Fitters clip M6 cage nuts into 9.5 mm square holes in cabinet sheet 1.7 to 2.7 mm thick, and need a hand tool for it in the box. One spring hook of the cage is laid over an edge of the hole; the tool then reaches through from the front, catches the second hook and pulls it through. That hook is 8 mm wide, 0.5 mm thick and stands out about 1 mm. Taking the sheet's front face as datum, the tool must reach at least 10 mm behind it and leave a finger hold well in front. Allow for a pull of 40 N by one finger, repeated over many nuts, in dry rooms. One tool goes with each kit, 3,000 a year.

A single bent strip does the job: a lip at one end, a finger curl at the other. The strip is 0.6 mm thick and 13 mm wide, with an 80 mm blade.

The curl decides the material. Its centre stands 10.8 mm off the blade's middle, so 40 N gives 40 × 10.8/(13 × 0.6²/6) = 554 MPa. Soft sheet would open, so I use C45 steel, formed soft and then spring tempered. Plating follows, with a bake to drive out hydrogen. Bends keep an inside radius of at least 1.5 thicknesses.

The last 25 mm taper to 6.5 mm, which enters the 9.5 mm square with 3 mm to spare. The lip is 2.1 mm long overall and stands 1.5 mm off the blade's face, enough to catch a 1 mm hook. The curl has a 21 mm bore for a finger. At 3,000 a year a laser-cut blank avoids the cost of a die.

The model, in CadQuery:

```python
"""Cage nut tool. Stands on its edge; the blade runs along +y from the finger curl."""

import math

import cadquery as cq

TOOL_T, TOOL_W, TOOL_L, TOOL_TIP_W, TOOL_TAPER = 0.6, 13, 80, 6.5, 25
CURL_R, CURL_ANGLE = 10.5, 230
LIP_R, LIP_L = 0.9, 2.1  # catches the cage nut's barb, and passes the square beside its neck

mid = TOOL_T / 2
curl_x = CURL_R + mid
curl_outer_r = CURL_R + TOOL_T
curl_end = math.radians(CURL_ANGLE - 180)
lip_x = LIP_R + mid

tool = (
    cq.Workplane("XY")
    .moveTo(-mid, 0)
    .lineTo(-mid, TOOL_L - LIP_R - TOOL_T)
    .tangentArcPoint((lip_x, TOOL_L), relative=False)
    .lineTo(LIP_L - mid, TOOL_L)
    .lineTo(LIP_L - mid, TOOL_L - TOOL_T)
    .lineTo(lip_x, TOOL_L - TOOL_T)
    .tangentArcPoint((mid, TOOL_L - TOOL_T - LIP_R), relative=False)
    .lineTo(mid, 0)
    .threePointArc(
        (curl_x, -CURL_R),
        (curl_x + CURL_R * math.cos(curl_end), CURL_R * math.sin(curl_end)),
    )
    .lineTo(curl_x + curl_outer_r * math.cos(curl_end), curl_outer_r * math.sin(curl_end))
    .threePointArc((curl_x, -curl_outer_r), (-mid, 0))
    .close()
    .extrude(TOOL_W / 2, both=True)
)

# The tip narrows to pass a square hole
tip_cut = (
    cq.Workplane("YZ")
    .polyline([
        (TOOL_L - TOOL_TAPER, TOOL_W / 2),
        (TOOL_L - LIP_L, TOOL_TIP_W / 2),
        (TOOL_L, TOOL_TIP_W / 2),
        (TOOL_L, TOOL_W / 2),
    ])
    .close()
    .extrude(LIP_L, both=True)
    .mirror("XY", union=True)
)

result = tool.cut(tip_cut)
```
